A toothed belt, 32 mm wide AT10, runs in a loop inside a robot's telescopic column. Please design the wheel at each end of the loop; both are the same, so 600 a year.

The belt's ends are clamped elsewhere and the wheel passes on no torque. The two runs are parallel, 113 mm apart between the roots of their teeth. The teeth point inward and are 2.5 high; the belt's back is 2 thick. Each run pulls up to 2.4 kN, and the belt moves at up to 1.5 m/s.

The wheel turns on two 6004 bearings (20 x 42 x 12), one at each side, with their inner rings held 16 apart on a fixed axle. It stands in a slot 44 wide, with 65 free round the axis. The air carries some oil mist.

Since no torque passes, the wheel needs no teeth. The belt's own teeth ride on a plain track, which makes this a turned part in 6061 aluminium. The track's diameter follows from the runs: 113 − 2 x 2.5 = 108 mm.

Overall width is 40 mm, which leaves 2 mm each side in the slot. Two 3 mm rims leave a 34 mm track for the 32 mm belt. They are 120 across, so they stand 1.5 mm above the belt's back and keep it from climbing off.

Both runs together load the wheel with 4.8 kN, 2.4 kN a bearing. Each outer ring is pressed into a 41.98 mm seat, 12 mm deep. Between the seats a 16 mm web with a 36 mm bore forms both shoulders and matches the distance of the inner rings.

Track, bore and one seat are turned in one chucking, so they run true to each other; the second seat follows in soft jaws.

The model, in build123d:

```python
"""Pulley."""

from build123d import *

SIDES = (-1, 1)
PULLEY_D = 108
PULLEY_RIM = 120
PULLEY_W = 40
PULLEY_FLANGE = 3
BEARING_D = 42
BEARING_W = 12
BEARING_SEAT = BEARING_D - 0.02  # N7
SHOULDER_D = 36
HERE = Location()
LEAD_IN = 0.5


def rod(d, start, end, places=(HERE,), mode=Mode.ADD):
    with Locations(*[p * Pos(0, 0, (start + end) / 2) for p in places]):
        Cylinder(d / 2, abs(end - start), mode=mode)


def hole(d, start, end, places=(HERE,)):
    rod(d, start, end, places, Mode.SUBTRACT)


def seat(d, floor, mouth, places=(HERE,)):
    """A bore that something fits in, with a lead-in at its mouth."""
    hole(d, floor, mouth, places)
    with Locations(*[p * Pos(0, 0, mouth) * Rot(180 * (mouth < floor), 0, 0) for p in places]):
        Cone(d / 2, d / 2 + LEAD_IN, LEAD_IN, align=(Align.CENTER, Align.CENTER, Align.MAX), mode=Mode.SUBTRACT)


def outline(*corners):
    """A polygon through (u, v) or (u, v, corner radius)."""
    with BuildSketch() as sketch:
        Polygon(*[c[:2] for c in corners], align=None)
        for u, v, r in (c for c in corners if len(c) > 2):
            fillet(sketch.vertices().sort_by_distance((u, v, 0))[0], r)
    return sketch.sketch


def mirrored(half):
    return half + [(u, -v, *r) for u, v, *r in half[::-1]]


def turned(*corners):
    """A body of revolution about z through (radius, z)."""
    revolve(Plane.XZ * outline(*corners), Axis.Z)


end, track_end = PULLEY_W / 2, PULLEY_W / 2 - PULLEY_FLANGE
with BuildPart() as pulley:
    turned(*mirrored([(SHOULDER_D / 2, -end), (PULLEY_RIM / 2, -end), (PULLEY_RIM / 2, -track_end), (PULLEY_D / 2, -track_end)]))
    for s in SIDES:
        seat(BEARING_SEAT, s * (end - BEARING_W), s * end)

result = pulley.part
```
